- Closes part of the rear of a lift tower, from inside, so that no one reaches the moving platform.
- Datum: centre line of a 50 mm post, and the floor. X points toward the conveyor lanes.
- It lies on the inner faces of a bottom rail (115 to 165 mm high), a top rail (1,850 to 1,900 mm) and the post.
- M5 threads wait at X −215 and 60, heights 140 and 1,875, and at X 0, height 980. The frame is welded, so they may be 1 mm out.
- The next panel ends at X −248, with no post behind the joint. Lane parts begin at X 145.
- Free depth: 60 mm inward, 50 mm outward between the rails.
- Fitters handle it by the edges. 40 a year.

This is a large, lightly loaded cover, so 1.2 mm DC01 sheet is enough: about 5.9 kg at 1,759 mm high. It is laser cut, folded once and powder coated.

The weak place is the long edge at X −246, which has no post behind it. I fold that edge outward by 20 mm, into the free depth between the rails. The fold is 1,679 mm long and leaves 3 mm to each rail. The flat part runs on past the fold's ends to lap both rails.

The other edge stops at X 92, 32 mm past its screws and clear of the lane parts. Five 7 mm holes give the M5 screws 1 mm all round for the welded frame. Cut edges are broken by 0.3 mm, since a sheet this size is carried by hand and will not go in a tumbler.

The model, in FreeCAD:

```python
"""Mid panel. The post's centre line is at x = -600; y = 0 is the rails' inner faces, with +y outward; z = 0 is the floor."""

import FreeCAD as App
import Part
from FreeCAD import Vector
import math

Y, Z = Vector(0, 1, 0), Vector(0, 0, 1)
EDGE_BREAK = 0.3  # brushed onto the cut edges that a hand meets on pieces too large or thin to tumble
TUBE = 50
HALF = TUBE / 2
TOWER_H = 1900
FRAME_Z = 115
MID_X = -600
BASE_Z = FRAME_Z + HALF
TOP_Z = TOWER_H - HALF
MID_POST_L = TOP_Z - BASE_Z - TUBE
SHEET_T = 1.2
SHEET_HOLE = 7  # for M5: 1 all round, to suit the welded frame
PANEL_Z, PANEL_FLANGE = (BASE_Z - 12, TOP_Z + 12), 20
MID_PANEL_X = (-846, -508)
MID_PANEL_SCREWS = (-815, -540)
MID_SCREW_Z = (980, 1030)


def drill(shape, points, way, d, depth):
    """Round holes that start at points and run along way."""
    return shape.cut([Part.makeCylinder(d / 2, depth, p, way) for p in points])


def block(x, y, z):
    """A block between the limits x, y and z."""
    return Part.makeBox(abs(x[1] - x[0]), abs(y[1] - y[0]), abs(z[1] - z[0]), Vector(min(x), min(y), min(z)))


def folded(points, t):
    """Section of sheet t thick along a middle line with one square bend, at an inner radius of t."""
    start, corner, end = points
    u = (start - corner).normalize()
    v = (end - corner).normalize()
    centre = corner + (u + v) * (1.5 * t)
    middle = (u + v) * (1 / math.sqrt(2))
    outer = [start - v * (t / 2), centre - v * (2 * t), centre - middle * (2 * t), centre - u * (2 * t), end - u * (t / 2)]
    inner = [start + v * (t / 2), centre - v * t, centre - middle * t, centre - u * t, end + u * (t / 2)]
    edges = [
        Part.makeLine(outer[0], outer[1]),
        Part.Arc(outer[1], outer[2], outer[3]).toShape(),
        Part.makeLine(outer[3], outer[4]),
        Part.makeLine(outer[4], inner[4]),
        Part.makeLine(inner[4], inner[3]),
        Part.Arc(inner[3], inner[2], inner[1]).toShape(),
        Part.makeLine(inner[1], inner[0]),
        Part.makeLine(inner[0], outer[0]),
    ]
    return Part.Face(Part.Wire(edges))


def cut_edges(sheet, t):
    """The rim and the openings of a flat or folded sheet t thick, on both of its sides; round holes are left out."""
    sides = [face for face in sheet.Faces if 2 * face.Area / face.OuterWire.Length > t]
    edges = [edge for side in sides for edge in side.Edges if len(edge.Vertexes) > 1]
    return [edge for edge in edges if sum(edge.isSame(other) for other in edges) == 1]


def inner_panel(span, seam, screws):
    """A rear panel that laps the rails from inside; the edge at the seam is folded back between them."""
    t, s = SHEET_T, 1 if seam == max(span) else -1
    sheet = block((span[s < 0], seam - 4 * s), (-t, 0), PANEL_Z)
    z = BASE_Z + HALF + 3
    section = folded([Vector(seam - 4 * s, -t / 2, z), Vector(seam - s * t / 2, -t / 2, z), Vector(seam - s * t / 2, PANEL_FLANGE, z)], t)
    sheet = sheet.fuse(section.extrude(Z * (MID_POST_L - 6))).removeSplitter()
    return drill(sheet, [Vector(x, 0, z) for x in screws for z in (BASE_Z, TOP_Z)], -Y, SHEET_HOLE, t)


deburred = True

panel = inner_panel(MID_PANEL_X, MID_PANEL_X[0], MID_PANEL_SCREWS)
panel = drill(panel, [Vector(MID_X, 0, MID_SCREW_Z[0])], -Y, SHEET_HOLE, SHEET_T)
if deburred:
    panel = panel.makeChamfer(EDGE_BREAK, cut_edges(panel, SHEET_T))

result = panel
Part.show(result)
```
